A round litter machine gets its cat's face from two ears on its top cover, and this is the left one. It has no other task, but it must survive a 20 N knock at its tip from the front. Coordinates start at the middle of the machine's axis, with x to the right, y to the back and z up. Where the ear stands, the cover's outer radius is 258 mm and its wall 2.5 mm. Two upright slots, about 12 by 4 mm, pierce the cover at x −157 and −185, centred on y −44. The ear must not rise above the cover's top at z 260. It lives indoors and is wiped with household cleaners; 50,000 are needed a year.

Since it is only seen, the ear can be a plain plate: ABS, 4 mm thick, parted at its flat front, with a 2.4 mm round along the rear edge.

The crown is an arc of 39.5 mm radius, centred 268.5 mm from the axis and 48° above level. Its top reaches 268.5 × sin 48° + 39.5 = 239 mm, below the cover's 260 mm, so the ear adds nothing to the height. The foot is cut to the cover's curve and sits on it without a gap.

Two tabs, 11.4 by 3.2 mm, drop into the slots from above and reach 3 mm past the inner face, which gives glue something to hold. The 20 N knock acts 51 mm from their roots, and 1,020 N mm over a section modulus of 39 mm³ is 26 MPa. ABS takes that, but a hard grab at the ear would break it off.

The model, in FreeCAD:

```python
"""Left ear."""

import math
import FreeCAD as App
import Part
from FreeCAD import Vector


def sind(angle):
    return math.sin(math.radians(angle))


def cosd(angle):
    return math.cos(math.radians(angle))


def tand(angle):
    return math.tan(math.radians(angle))


def polar(radius, angle):
    """x and z about the drum's axis; angles run counter-clockwise, seen from the front."""
    return Vector(radius * cosd(angle), 0, radius * sind(angle))


WALL = 2.5
DRUM_REAR = 210
SHELL_R, SHELL_ARC = 260, 505
EAR_Y, EAR_T, EAR_R, EAR_CENTRE, EAR_ANGLE, EAR_BASE = -46, 4, 39.5, 268.5, 48, 45
EAR_TABS, EAR_TAB_W = (157, 185), 12
TO_REAR = App.Rotation(Vector(1, 0, 0), -90)


def slab(w, l, h, draft):
    """A drafted block, w by l at z = 0, that narrows toward h."""
    wires = []
    for z, less in ((0, 0), (h, abs(h) * tand(draft))):
        x, y = w / 2 - less, l / 2 - less
        wires.append(Part.makePolygon([
            Vector(-x, -y, z), Vector(x, -y, z), Vector(x, y, z), Vector(-x, y, z), Vector(-x, -y, z)]))
    return Part.makeLoft(wires, True, True)


def shell_r(y, off=0):
    return SHELL_R - SHELL_ARC + math.sqrt((SHELL_ARC + off) ** 2 - y * y)


def barrel(off=0):
    """The solid inside the shell's outer face, or inside one that stands off it."""
    front, middle, rear = [Vector(0, y, -shell_r(y, off)) for y in (-DRUM_REAR, 0, DRUM_REAR)]
    arc = Part.Arc(front, middle, rear).toShape()
    lines = Part.makePolygon([rear, Vector(0, DRUM_REAR, 0), Vector(0, -DRUM_REAR, 0), front])
    profile = Part.Face(Part.Wire([arc] + lines.Edges))
    return profile.revolve(Vector(0, 0, 0), Vector(0, 1, 0), 360)


def make_ear_right():
    level = Vector(0, EAR_Y, 0)
    centre = polar(EAR_CENTRE, EAR_ANGLE) + level
    foot = polar(SHELL_R - 12, EAR_ANGLE) + level
    across = polar(EAR_BASE, EAR_ANGLE + 90)
    start, top, end = [centre + polar(EAR_R, EAR_ANGLE + a) for a in (-76, 0, 76)]
    crown = Part.Arc(start, top, end).toShape()
    lines = Part.makePolygon([end, foot + across, foot - across, start])
    ear = Part.Face(Part.Wire([crown] + lines.Edges)).extrude(Vector(0, EAR_T, 0))
    rear_edges = [e for e in ear.Edges if e.CenterOfMass.y > EAR_Y + EAR_T - 0.01]
    ear = ear.makeFillet(2.4, rear_edges)
    ear = ear.cut(barrel())

    outer, inner = barrel(3), barrel(-WALL - 3)
    for x in EAR_TABS:  # tabs
        tab = slab(EAR_TAB_W - 0.6, 70, EAR_T - 0.8, 1)
        tab = tab.transformed(App.Placement(Vector(x, EAR_Y + 0.2, 190), TO_REAR).toMatrix())
        ear = ear.fuse(tab.common(outer).cut(inner))
    return ear.removeSplitter()


result = make_ear_right().mirror(Vector(0, 0, 0), Vector(1, 0, 0))
Part.show(result)
```
